On a folding drone the rear arm turns over by 180°, and this piece, fixed in the arm's plastic root, must snap it to either end. Taking the arm's seat face as zero and the hinge's axis as z, the root offers a round recess of 6.56 mm, 2 mm deep, with one keyway 1.96 mm wide out to 3.78 mm radius; opposite, a 6.5 mm housing bore starts at z = 0.3, and a hollow 3.01 mm pin, pressed into this piece, is steadied at z = 13.3. A sliding cam, 6.2 mm across and with a face made to match, pushes with 22 N at the ends of travel and 46 N when lifted 1.43 mm, a 10 N knock may come at the motor 62 mm away, and the yearly need is 120,000.

Half of 180° is 90°, and each ramp must still be pressing when the arm reaches its stop. Two lobes on one track leave less than 90° for a ramp, so I give each lobe its own: one inside, one outside a radius of 2.35 mm, with a 0.2 mm gap. Each ramp can then run 102° for 1.7 mm of lift. At the stops 86° are used and 16° remain.

The piece is bonded into the recess, and the spring presses it on to its seat. One ear takes the cam's torque: 46 N x 0.955 mm per radian is 44 N mm, about 13 MPa on the plastic keyway.

A 6.4 mm journal reaches into the housing. With the pin steadied 12.6 mm further in, the knock's 620 N mm puts 49 N on the pin there; the journal takes that and the 10 N knock itself, 59 N.

Metal injection moulding forms both tracks at once in 420 stainless; the 3 mm bore is ground for the pin.

CAD program (FreeCAD, mm):

```python
"""Rear anchor."""

import math
import FreeCAD as App
import Part
from FreeCAD import Vector

CAM_D = 6.2
CAM_CREST = 4
CAM_LIFT, CAM_RAMP = 1.7, 102  # the crests meet at mid-travel; at the stop 16 degrees of ramp are still in hand
CAM_TRACK, CAM_TRACK_GAP = 2.35, 0.2  # the rear cams' two lobes run on a track each, so that a ramp can be longer than a quarter turn
EAR_R, EAR_WIDTHS = 3.7, (1.8, 1.3)  # the sliding cam has both, unequal so that it goes in one way only; this piece has just the first
JOURNAL_D = 6.4
JOURNAL_L = 1.3
ANCHOR_SEAT = 2
PIN_D = 3
PIN_GRIP = 18


def polar(radius, degrees, z):
    return Vector(radius * math.cos(math.radians(degrees)), radius * math.sin(math.radians(degrees)), z)


def ear(start, end):
    """A cam's first ear, on the line of its crests."""
    length, width = 1.6, EAR_WIDTHS[0]
    box = Part.makeBox(length, width, end - start, Vector(EAR_R - length, -width / 2, start))
    return box.makeFillet(0.3, [e for e in box.Edges if e.BoundBox.ZLength > 0.1])


def valley(inner, outer, middle):
    """Two helical ramps and the flat between them; z = 0 is that flat."""
    steps = 8
    flat, top = 180 - CAM_CREST / 2 - CAM_RAMP, CAM_LIFT + 1
    ramps = []
    for way in (1, -1):
        sections = []
        for k in range(steps + 1):
            angle, z = middle + way * (flat + CAM_RAMP * k / steps), CAM_LIFT * k / steps
            corners = [polar(inner, angle, z), polar(outer, angle, z), polar(outer, angle, top), polar(inner, angle, top)]
            sections.append(Part.makePolygon(corners + corners[:1]))
        ramps.append(Part.makeLoft(sections, True, False))
    sector = Part.makeCylinder(outer, top, Vector(0, 0, 0), Vector(0, 0, 1), 2 * flat)
    sector = sector.cut(Part.makeCylinder(inner, top))
    sector.rotate(Vector(0, 0, 0), Vector(0, 0, 1), middle - flat)
    return sector.fuse(ramps)


def cam_face(base):
    """Two lobes on a round base, their crests on the x axis."""
    tracks = [(1, CAM_TRACK + CAM_TRACK_GAP / 2, 0), (CAM_TRACK - CAM_TRACK_GAP / 2, CAM_D, 180)]
    cam = Part.makeCylinder(CAM_D / 2, base + CAM_LIFT)
    for track in tracks:
        cam = cam.cut(valley(*track).translated(Vector(0, 0, base)))
    return cam


bore = PIN_D

journal = Part.makeCylinder(JOURNAL_D / 2, ANCHOR_SEAT + JOURNAL_L - 0.1, Vector(0, 0, -ANCHOR_SEAT))
anchor = journal.fuse([cam_face(JOURNAL_L), ear(-ANCHOR_SEAT, -0.1)])
anchor = anchor.cut(Part.makeCylinder(bore / 2, 2 * PIN_GRIP, Vector(0, 0, -PIN_GRIP)))

result = anchor.removeSplitter()
Part.show(result)
```
